One end of a music box's steel cylinder axle turns on this fixed piece. The axle's end face is the datum; it has a 1.2 mm hole, 2 mm deep. A cast post begins 1.1 mm beyond that face and is 3.5 mm thick, with a 2 mm bore in line with the axle. The axle is lowered into place and slid 0.8 mm away from the post, so this piece can only come in afterwards, from outside. The fitter then sets the axle's end play to about 0.15 mm, 0.05 mm of it at this end, and an M2 set screw from above clamps the piece in the middle of the post. The load is under 1 N at 4 rpm, with a drop of oil. One goes into each of 50,000 movements a year.

Because it enters last and from outside, the pin is a plain stepped shape that slides through the post's bore.

Its nose is 1.16 mm thick, 0.04 mm under the axle's hole, and 1.5 mm long. With 0.05 mm between its step and the axle it reaches 1.45 mm into the 2 mm hole and doesn't touch the bottom. The step behind the nose is what limits the axle's end play.

The body is 1.96 mm thick, a close slide in the 2 mm bore, so the fitter can move it by small amounts before clamping. At 4.8 mm long it bridges the gap to the post, fills the 3.5 mm bore and stands out about 0.3 mm. The outer edge has a 0.3 mm chamfer.

Brass C360 runs well against the steel axle, and the set screw can bite into it. Both diameters are turned from bar in one chucking, which keeps them in line.

The model, in OpenSCAD:

```openscad
// Pivot pin. Z = 0 is the step, 0.05 mm outside the axle's end face; +Z points away from the axle.

$fn = 96;

AXLE_PIVOT = 1.2;
AXLE_PLAY = 0.04;
POINT_D = 2;
POINT_L = 1.5;
PIN_L = 4.8;
CHAMFER = 0.3;

pin_r = (POINT_D - 0.04) / 2;
pivot_r = (AXLE_PIVOT - AXLE_PLAY) / 2;

rotate_extrude()
    polygon([
        [0, -POINT_L],
        [pivot_r, -POINT_L],
        [pivot_r, 0],
        [pin_r, 0],
        [pin_r, PIN_L - CHAMFER],
        [pin_r - CHAMFER, PIN_L],
        [0, PIN_L]
    ]);
```
